- The platform on a curling robot that carries its arm and its computer.
- Datum: the robot's centreline at mid-wheelbase; y runs to the rear, in mm.
- It rests on two slotted rails, 20 mm wide, at 115 each side, with M5 nuts at y = -130, 20 and 135.
- Arm: a 160 mm square plate centred at y = 62, with M6 screws on a 120 mm square. It brings up to 30 N m in any direction.
- Computer: M3 legs on a 155 mm square, centred at y = -150; the board is 170 square.
- Two converters at 90 each side, y = 182, each with M4 screws at 36 before and behind its middle.
- Terminal strip at y = 178: M3 screws 38 each side.
- All of these are fitted from above; below is hard to reach.
- Room: 300 wide, 500 long. Weight matters. Three a year.

Everything is screwed on from above, so the deck itself must hold the threads. Thin sheet can't, and a solid plate is heavy: 260 x 460 x 15 in aluminium is 4.8 kg. I mill 15 mm rolled 6061 plate from below with five pockets 10 deep, which brings it to about 3 kg.

The pockets leave full thickness under the arm's M6, the converters' M4 and the computer's M3 threads. Only the terminal strip's M3 threads stand in the 5 mm skin, and they carry almost nothing. Pocket corners have a 9 mm radius, so that a stout cutter can clear them.

The weak line is the skin beside each rail. A sideways 30 N m puts 130 N on a rail; 31 mm inboard that is 4 N m, and over 120 mm of skin about 8 MPa.

Six counterbores, 10 wide and 8 deep, sink the rail screws below the surface. Top and bottom edges are chamfered 0.3 for the hands.

The part in CadQuery (millimetres):

```python
"""Deck. Its top is z = 0."""

import cadquery as cq

EDGE_BREAK = 0.3  # on the cut edges that a hand meets
RAIL_X = 115
DECK_SCREWS = (-130, 20, 135)
DECK_W, DECK_L, DECK_T, DECK_Y, DECK_SKIN, POCKET_R = 260, 460, 15, -5, 5, 9
DECK_POCKETS = [((-70, 70), (-222, -16)), ((-50, 50), (-6, 130)), ((-78, 78), (140, 213)), ((-106, -84), (-222, 135)), ((84, 106), (-222, 135))]
ARM_Y = 62
PLATE_HOLES = 120
COMPUTER_Y = -150
COMPUTER_HOLES = 155
CONVERTER_AT = [(-90, 182), (90, 182)]
CONVERTER_EARS = 72
STRIP_AT = (0, 178)
STRIP_HOLES = 76
CLEAR = {1.6: 1.8, 2: 2.4, 2.5: 2.9, 3: 3.4, 4: 4.5, 5: 5.5, 6: 6.6}


def corners(w, h, y=0):
    return [(i * w / 2, y + j * h / 2) for j in (-1, 1) for i in (-1, 1)]


def bores(places, d, depth):
    return cq.Workplane("XY").pushPoints(places).circle(d / 2).extrude(-depth)


COMPUTER_FEET = corners(COMPUTER_HOLES, COMPUTER_HOLES, COMPUTER_Y)
PLATE_SCREWS = corners(PLATE_HOLES, PLATE_HOLES, ARM_Y)
CONVERTER_SCREWS = [(x, y + s * CONVERTER_EARS / 2) for x, y in CONVERTER_AT for s in (-1, 1)]
STRIP_SCREWS = [(STRIP_AT[0] + s * STRIP_HOLES / 2, STRIP_AT[1]) for s in (-1, 1)]
DECK_RAIL_SCREWS = [(s * RAIL_X, y) for s in (-1, 1) for y in DECK_SCREWS]
DECK_SINK_D = 10
DECK_SINK = 8


def rounded_box(x, y, radius, height):
    """A block that stands on the deck's underside, its upright edges rounded."""
    return (
        cq.Workplane("XY", origin=((x[0] + x[1]) / 2, (y[0] + y[1]) / 2, -DECK_T))
        .rect(x[1] - x[0], y[1] - y[0])
        .extrude(height)
        .edges("|Z")
        .fillet(radius)
    )


deck = rounded_box((-DECK_W / 2, DECK_W / 2), (DECK_Y - DECK_L / 2, DECK_Y + DECK_L / 2), 3, DECK_T)
for x, y in DECK_POCKETS:
    deck = deck.cut(rounded_box(x, y, POCKET_R, DECK_T - DECK_SKIN))
deck = deck.cut(bores(DECK_RAIL_SCREWS, DECK_SINK_D, DECK_SINK))
deck = deck.faces("<Z or >Z").edges().chamfer(EDGE_BREAK)
deck = deck.cut(bores(DECK_RAIL_SCREWS, CLEAR[5], DECK_T))
for d, places in ((3, COMPUTER_FEET + STRIP_SCREWS), (4, CONVERTER_SCREWS), (6, PLATE_SCREWS)):
    deck = deck.cut(bores(places, d, DECK_T))

result = deck
```
